In each foot of a toy robot a gear drives the 2 mm steel wheel axle, which is knurled at its middle, with up to 0.11 N m; two feet make 200,000 gears a year. The gearbox's inner walls lie 6.5 mm either side of the middle, and the axle should be held sideways between them. The driver is a pinion of 10 teeth, module 0.5, shifted by +0.3, whose axis is 12 mm away and which spans from -6.1 to 0.8 mm; a wheel of 19.7 mm diameter turns with it from 0.8 to 3.1 mm, and the reduction is 3.8:1.

At 3.8:1 the gear has 38 teeth of module 0.5, shifted by -0.3 to match the pinion. Its rim lies from -5 to -0.2 mm, so it stays on the pinion and 1 mm clear of the wheel beside it. The 0.11 N m puts about 12 N on a tooth, or some 16 MPa at the root.

That neighbouring wheel reaches to 2.15 mm from the axle's centre. The hub is therefore only 3.9 mm across, which leaves 0.2 mm. It runs nearly from wall to wall, with 0.15 mm at each end, and so holds the axle sideways without collars or clips.

The bore is 1.95 mm and is pressed onto the knurl. PA6 stretches over it without splitting the thin hub. The side is dished to a web of 1.8 mm, which keeps the sections even for injection moulding.

CAD program (build123d, mm):

```python
"""Axle gear."""

import math
from collections import namedtuple
from functools import cache
from build123d import *

PLAY = 0.15
GRIP = 0.05
CUT = Mode.SUBTRACT
AXLE = (2, 50)
Motor = namedtuple("Motor", "length wide thick shaft boss")
Stage = namedtuple("Stage", "module pinion gear")
Size = namedtuple("Size", "module pin pin_length motor face screws lay_angle last flank")  # this gear uses only the module
LARGE = Size(0.5, 2, 22, Motor(25, 20, 15, 2, 6), 12.2, ((12, 9.8), (1.6, -26)), 235, Stage(0.5, 10, 38), 25)  # size 130 motor
GEAR_TEETH = 38
SHIFT = 0.3
BACKLASH = 0.09
FOOT_BOX_HALF = 6.5


def sin(angle):
    return math.sin(math.radians(angle))


def cos(angle):
    return math.cos(math.radians(angle))


def tan(angle):
    return math.tan(math.radians(angle))


def polar(r, angle, centre=(0, 0)):
    return centre[0] + r * cos(angle), centre[1] + r * sin(angle)


def outline(points, inset=0.0, z=0.0, slope=0.0):
    """A closed wire through corners (x, y, radius), moved inward by inset, on the plane z + slope * y."""
    if sum(a[0] * b[1] - b[0] * a[1] for a, b in zip(points, points[1:] + points[:1])) < 0:
        points = points[::-1]
    spots, corners = [Vector(p[0], p[1]) for p in points], []
    for k, p in enumerate(spots):
        u, v = (p - spots[k - 1]).normalized(), (spots[(k + 1) % len(spots)] - p).normalized()
        bend = math.atan2(u.cross(v).Z, u.dot(v))
        p = p + Vector(-u.Y - v.Y, u.X + v.X) * (inset / (1 + u.dot(v)))
        r = max(points[k][2] - inset * math.copysign(1, bend), 0.2) if points[k][2] else 0
        run = r * math.tan(abs(bend) / 2)
        corner = [p - u * run, p + (v - u).normalized() * (r / math.cos(bend / 2) - r), p + v * run] if r else [p]
        corners.append([Vector(q.X, q.Y, z + slope * q.Y) for q in corner])
    edges = []
    for corner, after in zip(corners, corners[1:] + corners[:1]):
        edges += [Edge.make_three_point_arc(*corner)] if len(corner) > 1 else []
        edges.append(Edge.make_line(corner[-1], after[0]))
    return Wire(edges)


def turned(profile, centre=(0, 0)):
    """A profile (radius, z, corner radius) revolved about an upright axis."""
    face = Face(Plane.XZ * outline([(*p, 0)[:3] for p in profile]))
    return Pos(*centre[:2]) * Solid.revolve(face, 360, Axis.Z)


def hole(centre, d, z0, z1, lead=0.0, draft=0.0):
    """A plain bore, with a lead-in chamfer at z0."""
    mouth = [(d / 2 + lead, z0), (d / 2, z0 + math.copysign(lead, z1 - z0))] if lead else [(d / 2, z0)]
    return turned([(0, z0), *mouth, (d / 2 - abs(z1 - z0) * tan(draft), z1), (0, z1)], centre)


def teeth(count, module, shift, thinned):
    """The outline of a 20 degree involute gear with round roots, and a tooth on +x."""
    r = module * count / 2
    base, foot, tip = r * cos(20), r - module * (1 - shift), r + module * (1 + min(shift, 0.15))

    def flank(radius):
        pressure = math.acos(min(base / radius, 1))
        on_pitch = (module * (math.pi / 2 + 2 * shift * tan(20)) - thinned) / (2 * r)
        return math.degrees(on_pitch + tan(20) - math.radians(20) - math.tan(pressure) + pressure)

    edges, radii = [], (foot, (foot + tip) / 2, tip)
    for k in range(count):
        up, down, after = [[polar(v, 360 * (k + step) / count + way * flank(v)) for v in radii] for step, way in ((0, -1), (0, 1), (1, -1))]
        root = Edge.make_three_point_arc(down[0], polar(foot - module / 4, 360 * (k + 0.5) / count), after[0])
        edges += [Edge.make_three_point_arc(*up), Edge.make_line(up[2], down[2]), Edge.make_three_point_arc(*down[::-1]), root]
    return Face(Wire(edges))


def toothed(count, module, z0, z1, shift=0.0, thinned=BACKLASH / 2):
    return Solid.extrude(Pos(0, 0, z0) * teeth(count, module, shift, thinned), (0, 0, z1 - z0))


def dish(inner, outer, z0, z1):
    """The coring between a wheel's hub and its rim, from the face at z0."""
    return turned([(inner, z0), (outer, z0), (outer - 0.1, z1), (inner + 0.1, z1)])


@cache
def make_axle_gear():
    with BuildPart() as part:
        add([toothed(GEAR_TEETH, LARGE.module, -5, -0.2, -SHIFT), hole((0, 0), 3.9, PLAY - FOOT_BOX_HALF, FOOT_BOX_HALF - PLAY)])
        add([dish(1.95, 7.3, -0.2, -3.2), hole((0, 0), AXLE[0] - GRIP, -FOOT_BOX_HALF, FOOT_BOX_HALF)], mode=CUT)
    return part.part


result = make_axle_gear()
```
